We need the member that ties the two side plates of a tracked cleaning robot together at mid-length and carries the hose bridge. Datum: robot centre, glass level; x across, y to the rear, z up.

- Side plates: inner faces at x = ±232. Each has an M6 thread at y 0, z 100, and an M8 screw passes outward through the plate, from your side, at y 0, z 137.
- Bridge: two flat feet, underside at z 222, x 111 to 195 each side, y −20 to 60. M5 screws at x ±152, y −7 and 47. Outside the feet its legs, 6 mm thick, go on down to the side plates: inner faces at x ±226, lower ends at z 150, two M6 screws in each at y −4 and 44, z 161.
- A water joint above may drip at x 0, y 32. The drip must fall through to the floor.
- Cables pass fore and aft in 20 mm grommets at x −196, z 130 and x ±16, z 184.
- Floor top: z 40.

The hose puts 102 N m of tilting moment and 100 N on the bridge. Wet, outdoors. 50 a year.

One folded sheet can do all three jobs: a web across the robot, an ear at each end for the side plates, and a flange on top for the bridge. I use 3 mm 5052, laser-cut, folded and powder coated.

With the hose to one side, the moment reaches the feet as 102 / 0.304 = 335 N up on one side and down on the other. The web stands on edge under that load. With the hose ahead or behind, the same moment would bend the flange flatwise at its fold: even spread over the whole width it makes 102,000 / (376 x 3² / 6) = 181 MPa, and 5052-H32 yields at 193. The flange must not bear that alone. The bridge's legs take it to the side plates, as 102 / 2 / 0.048 = 1,060 N across each M6 screw, so those screws must be tight before the hose is hung on. The top flange is 80 mm deep, as the feet are, and 376 mm wide, so it lies under all but the outer 7 mm of each foot. A notch of 170 x 40 mm in its rear edge lets the drip fall through.

The ears are 62 mm high and take both screws. The web ends 20 mm above the floor, and two windows of 130 x 60 mm lighten it. The front M5 holes begin about 4 mm from the bend, where folding would pull them oval, so they are drilled afterwards.

The part in CadQuery (millimetres):

```python
"""Cross member."""

import cadquery as cq

CLEAR = {3: 3.4, 4: 4.5, 5: 5.5, 6: 6.6, 8: 9, 10: 11}  # ISO 273 clearance holes
PLATE_IN = 232
SKIN_T = 2
FRAME_T = 3
FLOOR_Z = 40
SWIVEL_Y, BRIDGE_W = 20, 80
CROSS_Y, CROSS_TOP, CROSS_SCREW_Z = SWIVEL_Y - BRIDGE_W / 2, 222, 100
CROSS_NOTCH, CROSS_HOLE, CROSS_HOLE_D = (170, 40), (-22, 0), 16  # in the cross member's top, under the bridge's arch
CABLE_WAY = (-196, 130)
CABLE_WAY_D = 20
BRIDGE_SCREW_X, BRIDGE_SCREW_Y = 152, 27
STUD_Z = 137
BATTERY = (270, 180, 130)
POLE_H = 12
FRONT_GLAND_XS = (-16, 16, 110)

CABLE_WAYS = [CABLE_WAY, *((x, FLOOR_Z + SKIN_T + BATTERY[2] + POLE_H) for x in FRONT_GLAND_XS[:2])]

back = 2 * FRAME_T  # from the corner of the outer faces to where a bend begins
flat, top, ear = PLATE_IN - back, 188, (CROSS_SCREW_Z - 14, STUD_Z + 11)
bend_y = CROSS_Y + back

face = cq.Workplane("XZ", origin=(0, CROSS_Y, 0))
upper = cq.Workplane("XY", origin=(0, 0, CROSS_TOP))

# Right half of the upright sheet
half = (
    face.polyline([
        (0, FLOOR_Z + 20), (212, FLOOR_Z + 20), (212, ear[0]), (flat, ear[0]), (flat, ear[1]),
        (220, ear[1]), (220, 180), (top, CROSS_TOP - back - 4), (top, CROSS_TOP - back), (0, CROSS_TOP - back),
    ])
    .close()
    .extrude(-FRAME_T)
)
for x, z, radius in ((212, FLOOR_Z + 20, 10), (212, ear[0], 5), (220, 180, 10)):
    half = half.edges("|Y").edges(cq.selectors.NearestToPointSelector((x, CROSS_Y + FRAME_T / 2, z))).fillet(radius)

# Ear with its bend
side = (
    cq.Workplane("XY", origin=(0, 0, ear[0]))
    .moveTo(flat, CROSS_Y)
    .radiusArc((PLATE_IN, bend_y), -back)
    .lineTo(PLATE_IN, bend_y + 28)
    .lineTo(PLATE_IN - FRAME_T, bend_y + 28)
    .lineTo(PLATE_IN - FRAME_T, bend_y)
    .radiusArc((flat, CROSS_Y + FRAME_T), back - FRAME_T)
    .close()
    .extrude(ear[1] - ear[0])
    .edges("|X and >Y")
    .fillet(6)
)

# Top flange with its bend
flange = (
    cq.Workplane("YZ")
    .moveTo(CROSS_Y, CROSS_TOP - back)
    .radiusArc((bend_y, CROSS_TOP), back)
    .lineTo(CROSS_Y + BRIDGE_W, CROSS_TOP)
    .lineTo(CROSS_Y + BRIDGE_W, CROSS_TOP - FRAME_T)
    .lineTo(bend_y, CROSS_TOP - FRAME_T)
    .radiusArc((CROSS_Y + FRAME_T, CROSS_TOP - back), -(back - FRAME_T))
    .close()
    .extrude(top, both=True)
    .edges("|Z and >Y")
    .fillet(5)
)

member = half.union(side).mirror("YZ", union=True).union(flange)

# Screw holes in the ears
for size, z in ((6, CROSS_SCREW_Z), (8, STUD_Z)):
    member = member.cut(
        cq.Workplane("YZ").center(0, z).circle(CLEAR[size] / 2).extrude(PLATE_IN, both=True)
    )

# Bridge screws, notch and hole in the top
member = member.cut(
    upper.center(0, SWIVEL_Y)
    .rarray(2 * BRIDGE_SCREW_X, 2 * BRIDGE_SCREW_Y, 2, 2)
    .circle(CLEAR[5] / 2)
    .extrude(-FRAME_T)
)
member = member.cut(
    cq.Workplane("XY", origin=(0, CROSS_Y + BRIDGE_W, CROSS_TOP))
    .rect(CROSS_NOTCH[0], 2 * CROSS_NOTCH[1])
    .extrude(-FRAME_T)
    .edges("|Z")
    .fillet(20)
)
member = member.cut(
    cq.Workplane("XY", origin=(*CROSS_HOLE, CROSS_TOP)).circle(CROSS_HOLE_D / 2).extrude(-FRAME_T)
)

# Cable ways and windows in the upright sheet
member = member.cut(
    cq.Workplane("XZ", origin=(0, CROSS_Y, 0)).pushPoints(CABLE_WAYS).circle(CABLE_WAY_D / 2).extrude(-FRAME_T)
)
member = member.cut(
    cq.Workplane("XZ", origin=(0, CROSS_Y, 0))
    .pushPoints([(-85, 112), (85, 112)])
    .rect(130, 60)
    .extrude(-FRAME_T)
    .edges("|Y")
    .fillet(20)
)

result = member
```
